Two toothed belts run on the outside of the robot's wrist, one above the other. They need a lid that survives knocks and keeps dust out.

Datum: the wrist's bend axis and the machined outer face it closes. That face is bounded by a 44 mm radius about the axis, a 33 mm radius about a point 95 mm behind it, and their tangents. M4 threads stand 43 and 68 mm behind the axis, 29 mm to each side; the screws should enter them by about 9 mm.

Under the lid are two 32 mm pulleys on the axis, one above the other, and pulleys 67 and 104.5 mm behind it, with belts 30 mm across. Two 19 mm rollers stand 22 mm behind, 19 mm to each side. The tallest item is a screw head 20.7 mm above the face. A fitter must be able to check belt tension 54 mm behind the axis with the lid on. Painted to match, 300 a year.

The lid is the part of the wrist that hits things first, so I want a wall that doesn't dent. A sand casting in A356 gives that, and a pattern is a modest tool for 300 a year.

The outline repeats the face's edge, so the two surfaces run into each other. The side wall is about 4 mm and the roof 3.5 mm. Inside and outside both have 1.5° of draft. The lid is 25.5 mm high, which puts its ceiling 22 mm above the face and 1.3 mm over the tallest screw head. The top edge has a 3 mm radius.

The four screws pass through 12 mm wide ribs that grow inward from the wall, clear of the belts. Their heads are sunk by 9.5 mm, out of harm's way, so a standard 25 mm screw enters the face by 9 mm.

An M6 hole in the roof, 54 mm behind the axis, is for checking the belts' tension. A plug closes it.

The part in FreeCAD (millimetres):

```python
"""Wrist cover.

The origin is on the wrist's bend axis, 46 mm under the face that the cover closes; x points forward and z outward.
"""

import math
import FreeCAD as App
import Part
from FreeCAD import Vector

CLEAR = {3: 3.4, 4: 4.5, 5: 5.5, 6: 6.6, 8: 9, 16: 17.5}
CHEEK_R = 44
CHEEK_REAR_R = 33
CHEEK_REAR = -95
CHEEK_OUT = 46
COVER_OUT, COVER_WALL, COVER_PORT, COVER_SINK = 71.5, 3.5, -54, 9.5
COVER_SCREWS = [(x, y) for x in (-68, -43) for y in (-29, 29)]


def polar(r, angle):
    return r * math.cos(math.radians(angle)), r * math.sin(math.radians(angle))


def drop(a, ra, b, rb, z):
    """Two circles and the tangents between them."""
    way = math.degrees(math.atan2(b[1] - a[1], b[0] - a[0]))
    side = math.degrees(math.acos((ra - rb) / math.dist(a, b)))
    on_a = [Vector(a[0], a[1], z) + Vector(*polar(ra, way + t), 0) for t in (side, 180, -side)]
    on_b = [Vector(b[0], b[1], z) + Vector(*polar(rb, way + t), 0) for t in (-side, 0, side)]
    return Part.Wire([
        Part.Arc(*on_a).toShape(),
        Part.makeLine(on_a[2], on_b[0]),
        Part.Arc(*on_b).toShape(),
        Part.makeLine(on_b[2], on_a[0]),
    ])


def tapered_drop(a, ra, b, rb, z, height, taper):
    """A drop that gets smaller upwards, or larger with a negative taper."""
    inset = height * math.tan(math.radians(taper))
    bottom = drop(a, ra, b, rb, z)
    top = drop(a, ra - inset, b, rb - inset, z + height)
    return Part.makeLoft([bottom, top], True, True)


def cheek(z, height, inset=0):
    return tapered_drop((0, 0), CHEEK_R - inset, (CHEEK_REAR, 0), CHEEK_REAR_R - inset, z, height, 1.5)


def cover_room():
    z = CHEEK_OUT - 2
    height = COVER_OUT - CHEEK_OUT - COVER_WALL + 2
    room = cheek(z, height, COVER_WALL + 0.5)
    for x, y in COVER_SCREWS:
        half = 0.4 * abs(y) / 2
        post = tapered_drop((x, 1.2 * y - half), 6, (x, 1.2 * y + half), 6, z, height, -1.5)
        room = room.cut(post)
    return room


def cover_body():
    body = cheek(CHEEK_OUT, COVER_OUT - CHEEK_OUT)
    rim = [e for e in body.Edges if e.BoundBox.ZMin > COVER_OUT - 0.1]
    return body.makeFillet(3, rim)


cover = cover_body().cut(cover_room())

for x, y in COVER_SCREWS:
    hole = Part.makeCylinder(CLEAR[4] / 2, COVER_OUT - CHEEK_OUT + 2, Vector(x, y, CHEEK_OUT - 1))
    sink = Part.makeCylinder(7.5 / 2, COVER_SINK + 1, Vector(x, y, COVER_OUT - COVER_SINK))
    cover = cover.cut(hole.fuse(sink))

# the belts' tension is measured through here
port = Part.makeCylinder(6 / 2, COVER_WALL + 2, Vector(COVER_PORT, 0, COVER_OUT - COVER_WALL - 1))
cover = cover.cut(port)

result = cover
Part.show(result)
```
